Joins a small drone's motor to its frame arm and serves as its landing foot. Datum: the motor's axis at floor level; "inboard" is toward the frame.

- Motor: can 7 ±0.02 mm across, 16.5 mm long, top 24.8 mm up. Two 0.6 mm leads leave its underside and need guiding to a plug 23 mm inboard, 10.7 mm up.
- Arm: FR4, 3 mm wide and 1.6 ±0.12 mm thick, underside 12.8 mm up, end 6 mm inboard. It flares on 27 mm radii from 17.5 mm inboard. Each edge has a notch 9 mm inboard, 1 mm radius, 0.35 mm deep.
- A socket under the arm begins 23.8 mm inboard. The plug's top, 11.6 mm up, must pass.
- Loads: 7.5 N up at the foot, 0.15 N of thrust, 0.9 mN m of torque.
- Motor and arm go in by hand, without tools or glue, and come out again.
- Indoors, 10 to 35 °C. 40,000 a year, as light as possible.

At 40,000 a year this is an injection moulding, in PA6, which is tough enough for crushed ribs and sprung detents.

The can sits on a ledge 8.3 mm up, in a 7.04 mm bore. Eight V-ribs at 6.88 mm across grip it and crush to take up scatter. The arm's channel is 3.2 x 1.8 mm. Side ribs centre the arm, and four roof ribs press it onto two floors. Detents standing in 0.1 mm enter the notches, and the outer floor is slit so that they can spring.

Two roof windows above the floors let a mould without slides form the channel. Hooks below them hold the leads.

Two legs, 36° either side of the arm's line, put the toe 5.3 mm outboard. The foot load then puts 7.5 N x 23.3 / 9.5 = 18 N on the outer floor. Its two halves see about 24 MPa, or 43 if the arm bears only at their tips, and the ribs' grip adds to that. Damp nylon has little to spare there, so this needs a test.

CAD program (build123d, mm):

```python
"""Motor mount."""

import math
from build123d import *

ON_Z = (Align.CENTER, Align.CENTER, Align.MIN)
ARM_R = 46  # centre to motor shaft
FRAME_Z, FRAME_T = 12.8, 1.6
FRAME_TOP = FRAME_Z + FRAME_T
ARM_W = 3
ARM_END = 40
NOTCH_AT = 37
NOTCH_R = 1
WAIST_R = 27  # the arcs that join the arms
MOTOR_D = 7
MOTOR_L = 16.5
MOTOR_TOP = 24.8
RIB_ANGLE, RIB_H = 60, 0.4
CAN_CRUSH, SIDE_CRUSH, ROOF_CRUSH = 0.06, 0.03, 0.15  # how far a crest stands into the can, the arm's edge and the arm's top
CUP_D, WALL, FLOOR_T = 8.6, 0.6, 0.8
CUP_TOP, CUP_BOTTOM = 16.4, 7.3
CUP_DRAFT, CUP_LEAD_IN, CUP_NOTCH, CUP_CHAMFER = 0.06, 0.5, 1.2, 0.25
CUP_BORE, CUP_MOUTH = 7.04, 7.18  # drafted, and clear of the can
CUP_RIBS, SEAT_L = 8, 2.8  # the ribs' crests are straight over the seat and run out at the mouth
LEDGE_Z, LEDGE_HOLE = MOTOR_TOP - MOTOR_L, 5.2
PLAY, HEADROOM = 0.1, 0.2  # between its ribs the channel clears the arm at each side, and above even a board 10% too thick
PARTING_Z, ROOF_Z = FRAME_Z - FLOOR_T, FRAME_TOP + HEADROOM
SLEEVE_TOP = ROOF_Z + WALL
SLEEVE_W, SLEEVE_ROUND = ARM_W + 2 * (PLAY + WALL), 0.25
TAPER_X, SLEEVE_ROOT_W = -14, 5.2  # from the middle bridge on, the side walls thicken toward this width at the motor's axis
SLEEVE_RIBS, RIB_PITCH, RIBS_X = 12, 1, -12.7
ROOF_RIBS, ROOF_RIB_Y, ROOF_RAMP = ((-18.4, -17.9), (-12.7, -11.7)), 1, 1  # from, to; they press the arm down on the floors
DETENT_X, DETENT_CATCH = NOTCH_AT - ARM_R + 0.25, 0.1  # just short of the notch's outer flank when the arm is home
FORK_X, FORK_ROOT = -23.5, -19.8  # the cheeks follow the arm's flare and slope down to the board's top
CHEEK_X, CHEEK_GRIP = -20.8, 0.05  # from here to their tips they spring against the flare
THROAT_L, THROAT_W = 4.5, 5.2  # half an ellipse opens the roof between them
WINDOWS, SHUT_OFF = ((-17.4, -13.9), (-11, -7.5)), 4  # from, to; the lean of all that is formed through them
FLOOR_L, FLOOR_LEAD_IN, FLOOR_SLIT = 1.8, 0.2, 1.4  # at the outer end of each window; the outer floor is slit, so that the detents can spring
HOOK_SIDES = (1, -1)  # at the inner end of each window
HOOK_W, HOOK_DROP, HOOK_T, HOOK_TIP = 1, 0.7, 0.6, -0.9
GUSSET_H, GUSSET_W, SLEEVE_BLEND = 1.9, 0.8, 1.5
LEG_ANGLE, LEG_T, LEG_FOOT_T, LEG_BLEND = 36, 1.25, 1, 0.2
LEG_R, LEG_TOE, LEG_HEEL, LEG_SHOULDER = 7.3, 6.95, 4.1, 15


def cross(width, waist):
    """Four arms along x and y, joined by arcs."""
    with BuildSketch(mode=Mode.PRIVATE) as plan:
        Rectangle(2 * ARM_R, width)
        Rectangle(width, 2 * ARM_R)
        fillet(plan.vertices().filter_by(lambda v: abs(v.X) + abs(v.Y) < 2 * width), waist)
    return plan.sketch


def arm_plan(grow, start, end):
    """The plan of an arm in the mount's coordinates, wider by grow on each side."""
    with BuildSketch(mode=Mode.PRIVATE) as plan:
        with Locations((-ARM_R, 0)):
            add(cross(ARM_W + 2 * grow, WAIST_R - grow))
        with Locations(((start + end) / 2, 0)):
            Rectangle(end - start, 2 * CUP_D, mode=Mode.INTERSECT)
    return plan.sketch


def rib(crush):
    """The section of a V-rib that grips a face at y = 0 from +y."""
    half = RIB_H * math.tan(math.radians(RIB_ANGLE / 2))
    with BuildSketch(mode=Mode.PRIVATE) as section:
        Polygon((0, -crush), (half, RIB_H - crush), (-half, RIB_H - crush), align=None)
    return section.sketch


def ramped_rib(plane, crush, *stations):
    """A V-rib along the plane's normal; each station is a place along it and the y of the section."""
    with BuildPart(mode=Mode.PRIVATE) as crest:
        for along, y in stations:
            with BuildSketch(plane.offset(along)):
                with Locations((0, y)):
                    add(rib(crush))
        loft(ruled=True)
    return crest.part


def window_ends(window, z):
    """Where the ends of a window, which lean inward, pass the height z."""
    lean = (ROOF_Z - z) * math.tan(math.radians(SHUT_OFF))
    return window[0] + lean, window[1] - lean


def hook_places():
    return [Pos(window_ends(window, PARTING_Z)[0] + HOOK_W / 2, 0, PARTING_Z) * Rot(0, 0, 90 - 90 * side) for window, side in zip(WINDOWS, HOOK_SIDES)]


def mount_leg():
    """A fin along +x with a round outer edge, thickest at the parting."""
    root = CUP_BORE / 2 + 0.2
    rows = ((0, LEG_HEEL + 0.3, LEG_TOE - 0.35, LEG_FOOT_T - 0.1), (0.6, LEG_HEEL, LEG_TOE, LEG_FOOT_T), (CUP_BOTTOM + 0.3, root, LEG_R - 0.12, LEG_T - 0.1),
            (PARTING_Z, root, LEG_R, LEG_T), (LEG_SHOULDER - 0.7, root, LEG_R - 0.08, LEG_T - 0.06), (LEG_SHOULDER, root, LEG_R - 0.6, LEG_T - 0.1),
            (CUP_TOP - 0.2, root, CUP_D / 2 + 0.3, LEG_T - 0.16))  # height, inner and outer radius, thickness
    with BuildPart(mode=Mode.PRIVATE) as leg:
        for z, inner, outer, thick in rows:
            with BuildSketch(Plane.XY.offset(z)):
                with BuildLine():
                    nose = outer - thick / 2
                    Polyline((nose, thick / 2), (inner, thick / 2), (inner, -thick / 2), (nose, -thick / 2))
                    ThreePointArc((nose, -thick / 2), (outer, 0), (nose, thick / 2))
                make_face()
        loft(ruled=True)
    return leg.part


def mount_hook(room=False):
    """Hangs from the sleeve's wall at +y; its toe reaches under the leads. With room: their room in it, which lies clear of the ribs above."""
    back, crest = ARM_W / 2 + WALL, ARM_W / 2 - 2 * SIDE_CRUSH
    with BuildPart(mode=Mode.PRIVATE) as hook:
        with BuildSketch():
            with Locations((0, (back + HOOK_TIP) / 2)):
                Rectangle(HOOK_W, back - HOOK_TIP)
        extrude(amount=-HOOK_DROP - HOOK_T, taper=SHUT_OFF)
        with BuildSketch(Plane.YZ):
            Polygon((HOOK_TIP, 0), (HOOK_TIP, -HOOK_DROP), (crest - 0.3, -HOOK_DROP), (crest, 0), align=None)
        extrude(amount=HOOK_W, both=True, mode=Mode.INTERSECT if room else Mode.SUBTRACT)
    return hook.part


def mount_sleeve():
    """The sleeve's outside: it blends into the cup, and its fork slopes down to the board."""
    with BuildPart(mode=Mode.PRIVATE) as sleeve:
        with BuildSketch(Plane.XY.offset(PARTING_Z)) as plan:
            add(arm_plan(PLAY + WALL, FORK_X, TAPER_X))
            Polygon((TAPER_X, -SLEEVE_W / 2), (0, -SLEEVE_ROOT_W / 2), (0, SLEEVE_ROOT_W / 2), (TAPER_X, SLEEVE_W / 2), align=None)
            Circle(CUP_D / 2 - CUP_DRAFT)
            fillet(plan.vertices().filter_by_position(Axis.X, TAPER_X - 1, TAPER_X + 1), WAIST_R)
            fillet(plan.vertices().filter_by_position(Axis.X, ARM_END - ARM_R, 0), SLEEVE_BLEND)
        extrude(amount=SLEEVE_TOP - PARTING_Z, taper=0.5)
        with BuildSketch(Plane.XZ):
            with BuildLine():
                slope = TangentArc((FORK_ROOT + 0.5, SLEEVE_TOP), (FORK_X, FRAME_TOP), tangent=(-1, 0))
                Polyline(slope @ 1, (FORK_X, SLEEVE_TOP), slope @ 0)
            make_face()
        extrude(amount=CUP_D, both=True, mode=Mode.SUBTRACT)
        fillet(sleeve.edges().filter_by(lambda e: min(v.Z for v in e.vertices()) > FRAME_TOP - 0.1 and (abs(e.center().Y) > ARM_W / 2 or e.center().X > TAPER_X)), SLEEVE_ROUND)
    return sleeve.part


arm_end = ARM_END - ARM_R
with BuildPart() as mount:
    # Cup and legs
    with BuildSketch(Plane.XZ):
        Polygon((0, CUP_BOTTOM), (CUP_D / 2 - CUP_DRAFT, CUP_BOTTOM), (CUP_D / 2, PARTING_Z), (CUP_D / 2 - CUP_DRAFT, CUP_TOP), (0, CUP_TOP), align=None)
    revolve(axis=Axis.Z)
    chamfer(mount.edges().group_by(Axis.Z)[0], CUP_CHAMFER)
    with Locations(Rot(0, 0, LEG_ANGLE), Rot(0, 0, -LEG_ANGLE)):
        add(mount_leg())
    fillet(mount.edges(Select.NEW), LEG_BLEND)
    # Sleeve, with a gusset to the cup
    add(mount_sleeve())
    with BuildSketch(Plane.XZ):
        Polygon((arm_end, PARTING_Z), (-CUP_BORE / 2, PARTING_Z - GUSSET_H), (-CUP_BORE / 2, PARTING_Z), align=None)
    extrude(amount=GUSSET_W / 2, both=True)
    # The arm's ribbed channel is open below and, at the windows and the fork, above
    with BuildSketch(Plane.XY.offset(PARTING_Z)):
        add(arm_plan(-CHEEK_GRIP, FORK_X - 1, CHEEK_X))
        add(arm_plan(PLAY, CHEEK_X, arm_end))
        with Locations((RIBS_X, 0)):
            with GridLocations(RIB_PITCH, 0, SLEEVE_RIBS, 1):
                with PolarLocations(ARM_W / 2, 2, start_angle=90):
                    add(rib(SIDE_CRUSH), rotation=-90, mode=Mode.SUBTRACT)
        with Locations((DETENT_X, 0)):
            with PolarLocations(ARM_W / 2 - DETENT_CATCH + NOTCH_R, 2, start_angle=90):
                Circle(NOTCH_R, mode=Mode.SUBTRACT)
    extrude(amount=ROOF_Z - PARTING_Z, mode=Mode.SUBTRACT)
    with BuildSketch(Plane.XZ):
        for window in WINDOWS:
            start, end = window_ends(window, SLEEVE_TOP)
            Polygon((window[0], ROOF_Z), (window[1], ROOF_Z), (end, SLEEVE_TOP), (start, SLEEVE_TOP), align=None)
    extrude(amount=ARM_W / 2 + PLAY, both=True, mode=Mode.SUBTRACT)
    with BuildSketch(Plane.XY.offset(ROOF_Z)):
        with Locations((FORK_ROOT - THROAT_L, 0)):
            Ellipse(THROAT_L, THROAT_W / 2)
        add(arm_plan(PLAY, FORK_X - 1, arm_end), mode=Mode.INTERSECT)
    extrude(amount=WALL, mode=Mode.SUBTRACT)
    # Floors with a lead-in, and the ribs under the roof that press the arm on them
    with BuildSketch(Plane.XZ):
        for window in WINDOWS:
            low, high = window_ends(window, PARTING_Z)[1], window_ends(window, FRAME_Z)[1]
            start = low - FLOOR_L
            Polygon((start, PARTING_Z), (low, PARTING_Z), (high, FRAME_Z), (start + 2 * FLOOR_LEAD_IN, FRAME_Z), (start, FRAME_Z - FLOOR_LEAD_IN), align=None)
    extrude(amount=(ARM_W + WALL) / 2, both=True)
    with Locations((sum(WINDOWS[1]) / 2, 0, PARTING_Z)):
        Box(WINDOWS[1][1] - WINDOWS[1][0], FLOOR_SLIT, FLOOR_T, align=ON_Z, mode=Mode.SUBTRACT)
    for start, end in ROOF_RIBS:
        with GridLocations(0, 2 * ROOF_RIB_Y, 1, 2):
            add(ramped_rib(Plane.YZ, ROOF_CRUSH, (start - ROOF_RAMP, FRAME_TOP + RIB_H), (start, FRAME_TOP), (end, FRAME_TOP)))
    # Lead hooks, one from each side
    with Locations(*hook_places()):
        add(mount_hook())
    # Motor seat with its lead-in, ledge, ribs and notch
    with BuildSketch(Plane.XZ):
        Polygon((0, CUP_BOTTOM), (LEDGE_HOLE / 2, CUP_BOTTOM), (LEDGE_HOLE / 2, LEDGE_Z), (CUP_BORE / 2, LEDGE_Z),
                (CUP_MOUTH / 2, CUP_TOP - CUP_LEAD_IN), (CUP_MOUTH / 2 + CUP_LEAD_IN / 4, CUP_TOP), (0, CUP_TOP), align=None)
    revolve(axis=Axis.Z, mode=Mode.SUBTRACT)
    with PolarLocations(0, CUP_RIBS, start_angle=180 / CUP_RIBS):
        add(ramped_rib(Plane.XY, CAN_CRUSH, (LEDGE_Z, MOTOR_D / 2), (LEDGE_Z + SEAT_L, MOTOR_D / 2), (CUP_TOP - CUP_LEAD_IN, CUP_MOUTH / 2 + 1.5 * CAN_CRUSH)))
    with Locations((-CUP_D / 2, 0, SLEEVE_TOP)):
        Box(3, CUP_NOTCH, CUP_TOP - SLEEVE_TOP, align=ON_Z, mode=Mode.SUBTRACT)

result = mount.part
```
